Keeps a ball bearing in its seat in a robot's wrist. The bearing only steadies the shaft; a reducer on the far side fixes the shaft's end position.

Datum: the shaft's axis and the housing face, with which the bearing is flush.

- Bearing: 80 mm bore, 100 mm outside. Only the outer ring may be touched.
- The bearing's inner ring is 86 mm across and turns.
- The housing has four M4 threads on a 114 mm circle, at 45° to the wrist's length.
- A cover's screw boss, 11 mm across at the housing face, stands 68 mm from the axis in line with the wrist's length.
- A belt pulley turns 16 mm above the face.
- End load on the bearing: about 100 N.
- 120 a year, under a closed cover.

A force of 100 N over four M4 screws asks for very little, so a 2 mm laser-cut plate in S235, zinc-plated, will do.

The hole is 95 mm. It overlaps the outer ring by 2.5 mm all round and clears the 86 mm inner ring by more than 4 mm.

Outside, the plate is 120 mm across the flats, so its edge lies 60 mm from the axis and misses the cover's boss by about 2.5 mm. A round plate of that size would leave under 1 mm outside the screw holes. I keep a square with 50 mm corner radii instead. It reaches 64 mm on the diagonals, where the screws are, and leaves about 5 mm beyond each 4.5 mm hole.

Plate and screw heads stand 6 mm high, 10 mm below the pulley.

CAD program (build123d, mm):

```python
"""Bearing retainer."""

import math
from collections import namedtuple
from build123d import *

Holes = namedtuple("Holes", "kind plane points d depth")
PITCH = {3: 0.5, 4: 0.7, 5: 0.8, 6: 1, 8: 1.25, 10: 1.5, 12: 1.75, 16: 2}
TAP_DRILL = {3: 2.5, 4: 3.3, 5: 4.2, 6: 5, 8: 6.8, 10: 8.5, 12: 10.2, 16: 14}
CLEAR = {3: 3.4, 4: 4.5, 5: 5.5, 6: 6.6, 8: 9, 10: 11, 12: 13.5, 16: 18}
LEAD_IN = 0.5
FACE_CORD = 1.5
GROOVE_W = 2
CENTRE = [(0, 0)]


def polar(r, angle, at=(0, 0)):
    return at[0] + r * math.cos(math.radians(angle)), at[1] + r * math.sin(math.radians(angle))


def ring(d, count, start=0, at=(0, 0)):
    return [polar(d / 2, start + 360 * k / count, at) for k in range(count)]


def up(z):
    return Plane.XY.offset(z)


def cord(bore):
    """The thickness of a gland's O-ring."""
    return 1.5 if bore >= 100 else 1


def bevel(kind, bore):
    """The chamfer at a hole's mouth. That of a gland squeezes its O-ring by 18% and is filled to 80%."""
    return {"seat": LEAD_IN, "gland": 1.4 * cord(bore)}.get(kind, 0)


RETAINER, RETAINER_TAPS = (95, 120, 2), ring(114, 4, 45)
RETAINER_HOLES = [Holes("drill", up(RETAINER[2]), RETAINER_TAPS, CLEAR[4], RETAINER[2]), Holes("drill", up(RETAINER[2]), CENTRE, RETAINER[0], RETAINER[2])]


def corners(points):
    """A closed outline (x, y, radius) as its corners: where each rounding starts, its middle and where it ends."""
    out = []
    for before, point, after in zip(points[-1:] + points[:-1], points, points[1:] + points[:1]):
        p = Vector(*point[:2])
        a, b = (Vector(*before[:2]) - p).normalized(), (Vector(*after[:2]) - p).normalized()
        if len(point) > 2:
            half = math.acos(a.dot(b)) / 2
            out.append((p + a * (point[2] / math.tan(half)), p + (a + b).normalized() * (point[2] / math.sin(half) - point[2]), p + b * (point[2] / math.tan(half))))
        else:
            out.append((p, None, p))
    return out


def outline(points):
    """The face inside an outline (x, y, radius)."""
    bends, edges = corners(points), []
    for (start, middle, end), after in zip(bends, bends[1:] + bends[:1]):
        edges += [Edge.make_three_point_arc(start, middle, end)] if middle else []
        edges += [Edge.make_line(end, after[0])] if (after[0] - end).length > 1e-6 else []
    face = Face(Wire(edges))
    return face if face.normal_at().Z > 0 else -face


def box(x0, x1, y0, y1, *r):
    return [(x0, y0, *r), (x1, y0, *r), (x1, y1, *r), (x0, y1, *r)]


def slab(points, plane, amount, mode=Mode.ADD):
    extrude(plane * outline(points), amount, dir=plane.z_dir, mode=mode)


def pierce(holes):
    for kind, plane, points, d, depth in holes:
        if kind == "slot":
            a, b = (Vector(*p) for p in points)
            along = Plane(plane.from_local_coords(a), plane.from_local_coords(b) - plane.from_local_coords(a), plane.z_dir)
            slab(box(-d / 2, (b - a).length + d / 2, -d / 2, d / 2, d / 2), along, -depth, Mode.SUBTRACT)
            continue
        r, c = d / 2, bevel(kind, d)
        mouth = [(0, 0), (r + c, 0), (r, -c)] if c else [(0, 0), (r, 0)]
        floor = [(TAP_DRILL[d] / 2, -depth), (TAP_DRILL[d] / 2, -depth - 2 * PITCH[d]), (0, -depth - 2 * PITCH[d])] if kind == "tap" else [(0, -depth)]
        profile = box(*((d + FACE_CORD + s * GROOVE_W) / 2 for s in (-1, 1)), -depth, 0) if kind == "groove" else [*mouth, (r, -depth), *floor]
        tool = Solid.revolve(Plane.XZ * outline(profile), 360, Axis.Z)
        add([plane * Pos(x, y) * tool for x, y in points], mode=Mode.SUBTRACT)


RETAINER_EDGE = box(*(s * RETAINER[1] / 2 for s in (-1, 1, -1, 1)), 50)
points = RETAINER_EDGE
thickness = RETAINER[2]
holes = RETAINER_HOLES
windows = ()
edge = 0

with BuildPart() as part:
    slab(points, Plane.XY, thickness)
    for window in windows:
        slab(window, Plane.XY, thickness, Mode.SUBTRACT)
    if edge:
        chamfer(part.faces().filter_by(Axis.Z).edges(), edge)
    pierce(holes)

result = part.part
```
